Four posts at a robot's base carry swivel eyes, by which it is lashed to its transport skid. This piece closes the top of a post and holds the eye. The post is a 60 mm square tube of S235 with 5 mm walls, its corners rounded to 10 mm outside, open inside. The eye's bolt is M20 with 30 mm of thread and seats on a 40 mm foot; its ring pulls 43 mm above that seat, with up to 10 kN at 45°. The yard is wet at times. Each robot has four posts, so 600 pieces are made a year.

The cap needs a flat seat, a thread and an edge to weld, so it is a 70 mm square sawn from 20 mm flat bar. S235 matches the post and welds without preheating.

A 55 mm square would span the tube's 50 mm opening and leave a 2.5 mm ledge along each side for the fillet weld. That is too narrow: legs of 2.5 mm give a throat of 1.8 mm, where a load-bearing fillet needs at least 3 mm, and at the tube's rounded corners such a cap would stand out 0.6 mm and leave no ledge at all. At 70 mm the cap overhangs the tube by 5 mm on each side, and a fillet with 4.5 mm legs, 3.2 mm in the throat, runs all round under it. The eye's foot has its full 40 mm to stand on.

The sideways pull of 7.1 kN, 43 mm up, tips the eye about its foot's rim and adds some 15 kN to the 7.1 kN of straight pull. Over 20 mm of M20 thread that is about 40 MPa in shear. The thread goes right through, and the bolt's last 10 mm hang free in the tube. It is cut after welding, so that heat and spatter can't spoil it. Paint keeps the wet off all but the thread, which is plugged for painting and then greased.

The model, in OpenSCAD:

```openscad
// Bracket cap.

$fn = 96;
eps = 0.01;

SLING_THREAD = 20;
BRACKET_CAP = [70, 20];  // it overhangs the 60 mm post by 5 all round, for the fillet under it

difference() {
    translate([-BRACKET_CAP[0] / 2, -BRACKET_CAP[0] / 2, 0])
        cube([BRACKET_CAP[0], BRACKET_CAP[0], BRACKET_CAP[1]]);
    translate([0, 0, -eps])
        cylinder(d = SLING_THREAD, h = BRACKET_CAP[1] + 2 * eps);
}
```
